- Short bracket that holds a machine's outer covers away from its welded frame.
- Datum: the frame's outer face, to which its inner end is welded.
- Upper places: a 30 mm square post is welded on top, its axis 87 mm out. Three of them also carry a 60 mm wide cable trough on top, from 12 to 72 mm out.
- Lower places: the outer end is welded to a long rail, whose face stands 102 mm out. In two of the eight, the frame's face ends 11 mm below the rail's top.
- One piece should serve both places, left and right.
- Worst load: someone puts a knee on the cover's edge, 800 N down at 145 mm out, carried by one post.
- Coated together with the frame.
- 960 a year.

At 960 a year, a plain sawn length beats anything folded or welded up. A 30 x 30 x 2 tube in S235 has the post's width, so the two meet flush. At 102 mm long it reaches the lower rail, and ends level with the outer side of the upper post (87 + 15 mm).

The knee bends it most at the frame: 800 × 145 = 116 N m over 1815 mm³ gives 64 MPa.

In six of the eight lower places both ends are welded shut, so the tube needs a vent. In the other two, the top 11 mm of the inner end stands above the frame's face and stays open; the weld there holds only the bottom and the lower part of the sides. One 7.1 mm hole, 30 mm from the inner end, goes through the lower wall only, where neither trough nor post covers it. The section is symmetric, so the same piece fits either side.

The part in build123d (millimetres):

```python
"""Outrigger."""

from build123d import *

EX, EY, EZ = Vector(1, 0, 0), Vector(0, 1, 0), Vector(0, 0, 1)
NUT_HOLE = {4: 6.1, 5: 7.1}
SIDE_X = 975
TUBE = 80
LIGHT_WALL = 2
LIGHT = 30  # the tube that carries the covers
LEG_OUT = SIDE_X + TUBE / 2
POST_X = 1102


def facing(at, way):
    return Plane(at, z_dir=way).location


def rods(d, starts, way, length, mode=Mode.ADD):
    with Locations([facing(at, way) for at in starts]):
        Cylinder(d / 2, length, align=(Align.CENTER, Align.CENTER, Align.MIN), mode=mode)


def holes(d, starts, way, depth):
    rods(d, starts, way, depth, Mode.SUBTRACT)


def prism(sketch, axis, limits, mode=Mode.ADD):
    """Extrudes a sketch of (y, z), (x, z) or (x, y) between two limits on the third axis; one number is a width about zero."""
    low, high = sorted(limits) if isinstance(limits, (tuple, list)) else (-limits / 2, limits / 2)
    plane, way = {"X": (Plane.YZ, EX), "Y": (Plane.XZ, EY), "Z": (Plane.XY, EZ)}[axis]
    extrude(sketch.moved(Pos(way * low) * plane.location), amount=high - low, dir=way, mode=mode)


def box_section(w, h, wall):
    with BuildSketch() as section:
        RectangleRounded(w, h, 2 * wall)
        RectangleRounded(w - 2 * wall, h - 2 * wall, wall, mode=Mode.SUBTRACT)
    return section.sketch


axis = "X"
limits = (0, POST_X + LIGHT / 2 - LEG_OUT)
points = [(LIGHT, 0, 0)]
way = -EZ

with BuildPart() as tube:
    prism(box_section(LIGHT, LIGHT, LIGHT_WALL), axis, limits)
    holes(NUT_HOLE[5], points, way, LIGHT)

result = tube.part
```
